Design the body of the tug's drive wheel. Zero is the outer face of the axle's flange, and plus is outboard.

- Tyre: a solid rubber band with a 220 mm bore, from −51 to +19 mm, to be bonded on.
- Axle: flange 120 mm across, with a 59.8 mm spigot and five M10 threads on a 100 mm circle.
- Bearing housing, standing still inside the wheel: 90 mm across up to −14 mm, and 156 mm across inboard of −46 mm. Its screw heads reach 149 mm across, up to −38 mm.
- Cover disc: its inner face is at +18 mm in the middle and falls to +15 mm at the rim.

The wheel carries up to 980 N in an emergency stop and 70 N m of torque. Depots change it with a hex key. 300 a year.

The bearing housing has to sit inside the wheel, so the wheel is a dish: a rim with a web at its outboard end. All of it is round, and at 300 a year it is turned from 6061-T6 billet in two set-ups, with no casting tool.

The rim is 12 mm thick and 65 mm wide. Its 196 mm bore passes the housing's 156 mm flange with 20 mm to spare all round. The web is 14 mm thick and lies on the axle's flange, centred by a 60 mm bore on the spigot.

The screws sit in 18 mm counterbores, 8 mm deep. That leaves 6 mm of web under each head and keeps the heads about 1 mm below the cover disc. The load on them is small: 70 N m at a radius of 50 mm is 1,400 N, or 280 N for each of five. A 3 mm chamfer fills the corner between web and rim.

The part in build123d (millimetres):

```python
"""Wheel. z runs outboard along the axle from the robot's middle: the brief's zero, the outer face of the axle's flange, is at z = 246."""

import functools
import math
from build123d import *

CLEAR = {3: 3.4, 4: 4.5, 5: 5.5, 6: 6.6, 8: 9, 10: 11, 12: 13.5}  # ISO 273
DOWN = (Align.CENTER, Align.CENTER, Align.MAX)
TYRE_Z = (195, 265)
RIM_D = 220
RIM_BORE = 196
WEB_Z, WHEEL_PILOT, WHEEL_PCD, WHEEL_SEAT_Z, WHEEL_SEAT_D = (246, 260), 60, 100, 252, 18  # five M10 on 100


def sin(degrees):
    return math.sin(math.radians(degrees))


def cos(degrees):
    return math.cos(math.radians(degrees))


def circle_of(diameter, count, start=0):
    return [(diameter / 2 * cos(start + 360 * k / count), diameter / 2 * sin(start + 360 * k / count)) for k in range(count)]


def drilled(places, diameter, depth):
    with Locations(*places):
        Cylinder(diameter / 2, depth, align=DOWN, mode=Mode.SUBTRACT)


def contour(profile):
    """Radius and height of each corner of a turned profile, which is given as (diameter, z) or (diameter, z, chamfer)."""
    corners, points = [Vector(p[0] / 2, p[1]) for p in profile], []
    for k, (corner, given) in enumerate(zip(corners, profile)):
        neighbours = (corners[k - 1], corners[(k + 1) % len(corners)])
        points += [corner + (n - corner).normalized() * given[2] for n in neighbours] if len(given) > 2 else [corner]
    return [(p.X, p.Y) for p in points]


def turned(profile):
    with BuildPart() as part:
        with BuildSketch(Plane.XZ):
            Polygon(*contour(profile), align=None)
        revolve(axis=Axis.Z)
    return part.part


WHEEL_SCREWS = circle_of(WHEEL_PCD, 5, 90)
WHEEL = [(RIM_BORE, TYRE_Z[0], 1), (RIM_D, TYRE_Z[0], 1), (RIM_D, WEB_Z[1], 1), (WHEEL_PILOT, WEB_Z[1], 0.5), (WHEEL_PILOT, WEB_Z[0], 1), (RIM_BORE, WEB_Z[0], 3)]


@functools.cache
def make_wheel():
    with BuildPart() as wheel:
        add(turned(WHEEL))
        places = [(*p, WEB_Z[1]) for p in WHEEL_SCREWS]
        drilled(places, CLEAR[10], WEB_Z[1] - WEB_Z[0])
        drilled(places, WHEEL_SEAT_D, WEB_Z[1] - WHEEL_SEAT_Z)
    return wheel.part


result = make_wheel()
```
